- Turns with the pan axis of a small camera head and carries the tilting camera, its motor and a round cover.
- Datum: pan axis, on top of the pan wheel; x aft, y right, z up.
- Below: a 12 mm pilot up to z = 3, and M3 threads at y = ±13.
- Tilt axis: along y at z = 37. The camera's cradle, with its gear and the gear's screws, fills y = −16 to 21. Two bearings, 4 × 9 × 4, have outer faces at y = ±27.
- Tilt motor: axis 27 mm from the tilt axis, 40 degrees ahead of straight down. Mounting face at y = 7, 6 mm boss, M2 threads 10 mm either side.
- A 2 mm pin on the cradle's left, 8.5 mm from the axis, must stop tilt after 90 degrees, from level to straight up. With the camera level, the pin stands 45 degrees above straight ahead.
- A home sensor on the left must face the cradle at x = 0, z = 29; its M2 thread is at z = 23.
- Cover: 67 mm bore, foot at z = 1.5, 2.2 mm tapping screws at y = ±35, z = 5.
- Under 0.1 kg carried; 0.09 N m. Dry. 120 a year.

Ears, motor wall and cover seat face several ways, and the loads are small. Printed in PA12 powder they become one piece without a mould, which 120 a year would hardly repay.

A 3 mm floor centres on the pilot and takes two screws. Two ears, 5 mm thick, rise from y = ±22 to ±27, clear of the cradle and its gear. A 4 mm wall carries the motor at the gear's centre distance.

Printing alone is too coarse for bearings and gear mesh. The two bearing seats and the motor's boss hole are therefore reamed in one jig, the seats to 8.95 mm for a press fit.

The left ear has a curved slot, 2.6 mm wide, in which the cradle's pin runs. Its ends are the tilt stops; at 0.09 N m the pin presses with about 11 N. The slot leaves the pin another 0.3 mm, or 2 degrees, past each end of its arc. The arc therefore spans 86 degrees, and tilt stops after 90; an arc of 90 would stop it only after 94. Buttresses outside the ears stiffen them and take the cover's screws.

CAD program (CadQuery, mm):

```python
"""Yoke. The datum, on top of the pan wheel, lies at z = 137 here."""

import math
import cadquery as cq

RIGHT = (0, 1, 0)
SIDES = (-1, 1)  # left, right
PLASTIC_PRESS = 0.05
TILT_Z = 174
MODULE = 0.6
PINION_TEETH = 18
TILT_TEETH = 72
TILT_CENTRES = MODULE * (PINION_TEETH + TILT_TEETH) / 2
BASE_T = 4
YOKE_Z = 137
YOKE_T = 3
SPINDLE_PILOT = 12
YOKE_SCREW_Y = 13
STEPPER_EARS = 10
STEPPER_BOSS = 6
TILT_MOTOR_ANGLE, TILT_MOTOR_Y = 40, 7  # ahead of straight down
EAR_IN = 22
EAR_OUT = 27
STOP_R = 8.5
TILT_INDEX_R = 8
SENSOR_SCREW = 6
SHROUD_D = 70
SHROUD_WALL = 1.5
SHROUD_Z = 138.5
SHROUD_SCREW_Z = 142
TILT_RANGE = 90


def polar(r, angle):
    return r * math.cos(math.radians(angle)), r * math.sin(math.radians(angle))


YOKE_SCREWS = [(0, s * YOKE_SCREW_Y) for s in SIDES]
YOKE_TOP = YOKE_Z + YOKE_T
TILT_AWAY = cq.Vector(-math.sin(math.radians(TILT_MOTOR_ANGLE)), 0, -math.cos(math.radians(TILT_MOTOR_ANGLE)))
SHROUD_BORE = SHROUD_D - 2 * SHROUD_WALL

motor = cq.Vector(0, TILT_MOTOR_Y, TILT_Z) + TILT_AWAY * TILT_CENTRES

neck = -math.sqrt(12**2 - 7**2)  # where the ear's round end meets its leg
ear = (
    cq.Workplane("XZ", origin=(0, -EAR_IN, TILT_Z))
    .moveTo(-7, YOKE_Z - TILT_Z)
    .lineTo(-7, neck)
    .threePointArc((0, 12), (7, neck))
    .lineTo(7, YOKE_Z - TILT_Z)
    .close()
    .extrude(EAR_OUT - EAR_IN)
)
# buttresses, which take the shroud's screws
buttress = (
    cq.Workplane("YZ")
    .polyline([(-EAR_OUT, YOKE_Z), (-SHROUD_D / 2, YOKE_Z), (-SHROUD_D / 2, SHROUD_SCREW_Z + 1), (-EAR_OUT, SHROUD_SCREW_Z + 10)])
    .close()
    .extrude(4, both=True)
)
side = ear.union(buttress).intersect(cq.Workplane("XY").circle((SHROUD_BORE - 0.1) / 2).extrude(2 * TILT_Z))

yoke = (
    cq.Workplane("XZ")
    .polyline([
        (SHROUD_D / 2, YOKE_Z),
        (SHROUD_D / 2, SHROUD_Z),
        ((SHROUD_BORE - 0.4) / 2, SHROUD_Z),
        ((SHROUD_BORE - 0.4) / 2, YOKE_TOP),
        ((SPINDLE_PILOT + 0.3) / 2, YOKE_TOP),
        ((SPINDLE_PILOT + 0.3) / 2, YOKE_Z),
    ])
    .close()
    .revolve(360, (0, 0, 0), (0, 1, 0))
    .union(side)
    .union(side.mirror("XZ", (0, 0, 0)))
)

# the tilt motor's wall
wall = cq.Workplane("XZ", origin=motor.toTuple())
yoke = (
    yoke.union(wall.slot2D(2 * STEPPER_EARS + 6.5, 6.5, -TILT_MOTOR_ANGLE).extrude(-BASE_T))
    .union(cq.Workplane("XZ", origin=motor.toTuple()).circle(5.5).extrude(-BASE_T))
    .union(
        cq.Workplane("XZ", origin=(0, TILT_MOTOR_Y, 0))
        .polyline([(motor.x - 10.5, YOKE_Z), (motor.x + 10.5, YOKE_Z), (motor.x + 10.5, motor.z - 7), (motor.x - 10.5, motor.z + 7)])
        .close()
        .extrude(-BASE_T)
    )
)

# the stop pin runs in this slot
start, end = 137 - TILT_RANGE, 133  # the pin's play adds 2 degrees at each end
inner, outer = STOP_R - 2.6 / 2, STOP_R + 2.6 / 2
stop_slot = (
    cq.Workplane("XZ", origin=(0, -EAR_IN, TILT_Z))
    .moveTo(*polar(inner, start))
    .threePointArc(polar(inner, (start + end) / 2), polar(inner, end))
    .tangentArcPoint(polar(outer, end), relative=False)
    .threePointArc(polar(outer, (start + end) / 2), polar(outer, start))
    .tangentArcPoint(polar(inner, start), relative=False)
    .close()
    .extrude(EAR_OUT - EAR_IN)
)
yoke = yoke.cut(stop_slot)

for s, plane in zip(SIDES, ("XZ", "ZX")):
    yoke = (
        yoke.copyWorkplane(cq.Workplane(plane, origin=(0, s * EAR_OUT, TILT_Z)))
        .pushPoints([(0, 0)])
        .cskHole(9 - PLASTIC_PRESS, 9.6, 90, 4)  # 684 bearings
        .copyWorkplane(cq.Workplane(plane, origin=(0, s * SHROUD_D / 2, SHROUD_SCREW_Z)))
        .pushPoints([(0, 0)])
        .hole(1.7, 8)
    )

motor_face = cq.Workplane(cq.Plane(origin=(motor.x, motor.y + BASE_T, motor.z), xDir=TILT_AWAY, normal=RIGHT))
yoke = (
    yoke.copyWorkplane(motor_face)
    .pushPoints([(0, 0)])
    .hole(STEPPER_BOSS, BASE_T)
    .copyWorkplane(motor_face)
    .pushPoints([(0, s * STEPPER_EARS) for s in SIDES])
    .hole(2.4, BASE_T)
    .copyWorkplane(cq.Workplane("ZX", origin=(0, EAR_OUT, TILT_Z)))
    .pushPoints([(0, 0)])
    .hole(7.6, 2 * EAR_OUT)
    .copyWorkplane(cq.Workplane("XY", origin=(0, 0, YOKE_TOP)))
    .pushPoints(YOKE_SCREWS)
    .hole(3.4, YOKE_T)
    .copyWorkplane(cq.Workplane("ZX", origin=(0, -EAR_IN, TILT_Z - TILT_INDEX_R - SENSOR_SCREW)))
    .pushPoints([(0, 0)])
    .hole(2.4, EAR_OUT - EAR_IN)
)

result = yoke
```
